We need a wall panel that closes the lower left side of a wet machine's frame and carries its intake fan. The opening between the aluminium profiles is 295 mm wide and 645 mm high, and all four profiles have a slot 8.4 mm wide and 12 mm deep facing inward. At the corners the lips of the profiles that run through stand in the way. The panel slides in from above before the top rail goes on. The fan weighs 1.9 kg; its body is 222 mm square and passes the panel, centred across the width and 47.5 mm below mid-height. Four M4 x 16 screws on a 240 mm square hold it, each with 8 mm left for the panel. Expect splashes and 35 °C. 25 a year.

The slots can hold the panel by its edges, so it needs no fasteners of its own. I take 8 mm phenolic laminate: it fits the 8.4 mm slot, stands splashes and takes a thread. Sheet sold as 8 mm may be up to 8.5 mm thick, so where it measures over 8.2 mm, a band 13 mm wide along the panel's edges is routed down to 8 mm. The program below does not draw this band: its panel is a plain 8 mm thick throughout. At 25 a year it is routed from sheet, with no tooling.

It stands on the floor of the lower slot and stops 1.4 mm short of the slot floors at the sides and top, which leaves room to grow. That makes it 316.2 x 667.6 mm, still 10.6 mm deep in those slots. Each corner is notched to 2.5 mm inside the clear opening, so the panel passes the profiles' lips.

The fan's cut-out is 224 mm square, 1 mm clear all round, and leaves 35 mm of visible panel at each side. Four M4 holes tapped right through let the screws use the full 8 mm, with no nuts behind; with the cut-out alone, the fan could not be screwed on. They lie on the 240 mm square round the cut-out's centre, at x = ±120 mm and y = 72.5 and -167.5 mm from the program's origin, which is the middle of the clear opening. They are drilled 3.3 mm and then tapped; the program draws them at the thread's 4 mm.

CAD program (CadQuery, mm):

```python
"""Left infill."""

import cadquery as cq

FLOOR_Z = 135
WAIST_Z = 860
BAR, HALF = 40, 20  # profile 40 x 40, slot 8
SLOT_DEPTH = 12
KICK_Z, WAIST_LOW = FLOOR_Z + BAR, WAIST_Z - BAR
PANE = 8
PANE_PLAY = 1.4
LEFT_MULLION_Y = 355
PANEL_H = WAIST_LOW - KICK_Z
VENT_OPENING = 224
VENT_SCREWS, VENT_THREAD = 240, 4  # the square of the fan's screws, and their M4 thread
INTAKE_Z = 450


def infill(width, height):
    """It stands on the floor of the lower slot; its corners are notched to clear the lips of the rails that run through."""
    w, h = width / 2, height / 2
    x, notch_x, notch_y = w + SLOT_DEPTH - PANE_PLAY, w - 2.5, h - 2.5
    bottom, top = -h - SLOT_DEPTH, h + SLOT_DEPTH - PANE_PLAY
    across = cq.Workplane("XY").rect(2 * x, 2 * notch_y).extrude(PANE)
    upright = cq.Workplane("XY").center(0, (bottom + top) / 2).rect(2 * notch_x, top - bottom).extrude(PANE)
    notch_corners = cq.selectors.BoxSelector(
        (-notch_x - 1, -notch_y - 1, -1), (notch_x + 1, notch_y + 1, PANE + 1)
    )
    return across.union(upright).edges("|Z").edges(notch_corners).fillet(3.5)


vent_y = INTAKE_Z - KICK_Z - PANEL_H / 2
vent = cq.Workplane("XY", origin=(0, vent_y, 0))
vent_opening = vent.rect(VENT_OPENING, VENT_OPENING).extrude(PANE).edges("|Z").fillet(4)
# drilled 3.3 and tapped M4 right through; drawn at the thread's diameter
vent_screws = vent.rarray(VENT_SCREWS, VENT_SCREWS, 2, 2).circle(VENT_THREAD / 2).extrude(PANE)

result = infill(LEFT_MULLION_Y - HALF - BAR, PANEL_H).cut(vent_opening).cut(vent_screws)
```
